A screwdriver, a file and an awl fold into the back of a pocketknife, each in its own layer, and each needs a flat spring that holds it shut and at 90°; that makes 300,000 a year, for wet use. With the datum midway between the knife's end posts, x forward and y toward the back, the tool turns at (34, 16) on a tang whose flats lie 3.2 mm from the pivot and whose corner pushes the spring in by 1 mm, and its lug swings round to press rearward at x = 35.8, y = 11.6 to 12.8, with up to 205 N. The spring can use a 2.94 mm rivet at (-13.2, 14.9) and a rest at (5, 10.8), wants 0.3 mm of preload, must clear another spring that rises to y = 7.9 below the tool's pivot, and sits in a 1.66 mm gap that must not clamp it.

Bending 1.3 mm in so short a length calls for hardened and tempered steel: stainless 420, blanked and ground to 1.6 mm, so the gap leaves it 0.06 mm free.

The leaf is pinned on the rear rivet, lies on the rest and reaches forward under the tang. The part behind the rest flexes too, which spreads the bend. An even bar 3.6 mm deep would see 3 × 200,000 × 1.8 × 1.3 / (29 × 47) ≈ 1,030 MPa; tapering it toward the tang lowers that, against a yield of about 1,200.

The stop is the leaf's own nose at x = 35.8, with a pocket ahead of it for the lug to swing into. The 205 N then runs along the leaf to its rivet and doesn't lift it off the tang. On that way the leaf is thinnest just ahead of the rivet, 2.8 mm, and its middle lies 2.3 mm below the rivet's: 205 / (2.8 × 1.6) = 46 MPa of pressure and at most 205 × 2.3 / (1.6 × 2.8² / 6) ≈ 225 MPa of bending, about 270 together and far below the yield. A head and a tail fill the handle's front and rear corners.

CAD program (CadQuery, mm):

```python
"""Back leaf."""

from math import cos, degrees, radians, sin, tan
import cadquery as cq

FRONT_RIVET, FULCRUM, REAR_RIVET = (34, 16), (5, 7.6), (-13.2, 14.9)
RIVET_HOLE = 3
EYE_R = 3.2
TOOL_T = 1.6
BACK_SEAT = 3.2
BACK_STOP = 1.8
BACK_LUG = 4.4
BACK_PRELOAD = 0.2
SET = 0.1
LEAF_HOLES = {RIVET_HOLE: [(REAR_RIVET[0], REAR_RIVET[1] + SET)]}


def turned(angle, *corners, about=(0, 0)):
    """Corners (x, y, radius) turned about a point."""
    c, s, (x0, y0) = cos(radians(angle)), sin(radians(angle)), about
    return [(x0 + (x - x0) * c - (y - y0) * s, y0 + (x - x0) * s + (y - y0) * c, *r) for x, y, *r in corners]


def rounded(*corners):
    """A closed line through corners (x, y), each rounded by its radius if it has one; the first is sharp."""
    line = cq.Workplane("XY").moveTo(*corners[0])
    for before, corner, after in zip(corners, corners[1:], corners[2:] + corners[:1]):
        p = cq.Vector(*corner[:2])
        if len(corner) == 2:
            line = line.lineTo(p.x, p.y)
            continue
        r = corner[2]
        u = (cq.Vector(*before[:2]) - p).normalized()
        v = (cq.Vector(*after[:2]) - p).normalized()
        half = u.getAngle(v) / 2
        start, end = p + u * (r / tan(half)), p + v * (r / tan(half))
        middle = p + (u + v).normalized() * (r / sin(half) - r)
        line = line.lineTo(start.x, start.y).threePointArc((middle.x, middle.y), (end.x, end.y))
    return line.close()


def plate(outline, thickness, holes):
    """A flat piece about z = 0; holes gives the places of each diameter."""
    for d, places in holes.items():
        outline = outline.pushPoints(places).circle(d / 2)
    return outline.extrude(thickness / 2, both=True)


def sprung(x, preload, *corners, root=FULCRUM):
    """Corners of a spring's arm, bent about its root to where they lie when free: its preload at x is drawn into the tang."""
    return turned(degrees(preload / (x - root[0])), *corners, about=root)


BOSS_TOP = FULCRUM[1] + EYE_R
SADDLE = [(FULCRUM[0] - 2, BOSS_TOP), (FULCRUM[0] + 2, BOSS_TOP)]  # where a leaf lies on the boss
HEAD = [(48, 10.5, 1), (46.5, 15.8, 1.5), (42, 17.8, 15)]  # fills the handle's front corner
BACK = [(-28, 19.9, 50), (-45, 14.2, 1), (-44.3, 12, 1), (-28, 16.9, 40)]  # fills the handle's back

# Pinned on the rear rivet, it lies over the backspring's boss and bears on a back tool's tang
# The tang's lug butts on its nose, in line with the leaf; it is as thin as the tools, so that the stack leaves it free
x, y = REAR_RIVET
nose, seat, floor = FRONT_RIVET[0] + BACK_STOP, FRONT_RIVET[1] - BACK_SEAT, FRONT_RIVET[1] - BACK_LUG - 0.2
pocket = [(39.2, 18.4, 0.5), (40.3, 14.5, 5), (38.2, floor, 2), (nose, floor, 0.2), (nose, seat, 0.2)]
tip = sprung(FRONT_RIVET[0], BACK_PRELOAD, (37, 9.3, 20), *HEAD, *pocket, (26, seat, 12))
tail = [(x + EYE_R, 14, 1.2), (x + EYE_R, 19.7, 4), *BACK, (x - EYE_R, 16.4, 1.5), (x - EYE_R, y - EYE_R - 0.2, 3.2)]

result = plate(rounded(*SADDLE, *tip, (15, 14.1, 30), (FULCRUM[0], 14.4, 30), *tail), TOOL_T, LEAF_HOLES)
```
